Loose load on a robot's cargo deck must not slide forward against the arm when the robot brakes. A rail across the deck's front edge stops it.

- Datum: centre line, and the top of the plate that carries the rail. The deck's surface is 30 mm above this.
- Two posts, 25 mm across and 36 mm high, stand at x = ±250, over M6 threads in the plate.
- The rail must reach at least 30 mm above the deck, and its fixings must not stand out on top.
- Load: up to 510 N forward, from 150 kg at 3.4 m/s².
- Room: x within ±350, 60 mm front to back.
- Rain; bare hands touch it.
- 20 a year.

Braking pushes the load against the rail between its posts, 500 mm apart. With all 510 N in the middle it bends with 64 N m. A 40 x 40 x 2 mm tube has some 3,500 mm³ of section modulus, so that is 18 MPa, and 6061 bears it easily.

On its posts the tube stands from 36 to 76 mm, so its top is 46 mm above the deck. The 6 mm gap below it lets rain and grit through.

Long screws over the whole tube would stand out on top and squash its walls. I drill the top wall 11 mm and the bottom wall 6.6 mm instead. The M6 heads drop through and clamp only the bottom wall on the posts.

Sawn to 624 mm, the rail reaches 62 mm past each post's middle. The ends are left square and open for standard tube plugs, which cover the edges. Bare aluminium suits rain and hands.

Rain falls in through the 11 mm holes, and the plugs and the clamped screws would shut every way out. So I drill two 6 mm drain holes in the bottom wall at x = ±280, between the posts and the plugs.

The part in CadQuery (millimetres):

```python
"""Cross rail. Its length runs along z and +y is up; the origin is the tube's middle, 56 mm above the plate's top."""

import cadquery as cq

TUBE, TUBE_WALL = 40, 2
CROSS_L = 624
CLEAR = {2.5: 2.9, 3: 3.4, 4: 4.5, 5: 5.5, 6: 6.6, 8: 9}


def both(size):
    return (-size, size)


def box_tube(w, h, wall, length):
    inside = cq.Workplane("XY").box(w - 2 * wall, h - 2 * wall, length).edges("|Z").fillet(wall)
    return cq.Workplane("XY").box(w, h, length).edges("|Z").fillet(2 * wall).cut(inside)


posts = [(0, z) for z in both(250)]

rail = (
    box_tube(TUBE, TUBE, TUBE_WALL, CROSS_L)
    .copyWorkplane(cq.Workplane("XZ"))  # its normal points down, along -y
    .pushPoints(posts)
    .circle(CLEAR[6] / 2)
    .cutBlind(TUBE)
    .pushPoints(posts)
    .circle(11 / 2)
    .cutBlind(-TUBE)
    .pushPoints([(0, z) for z in both(280)])  # drains, between posts and plugs
    .circle(6 / 2)
    .cutBlind(TUBE)
)

result = rail
```
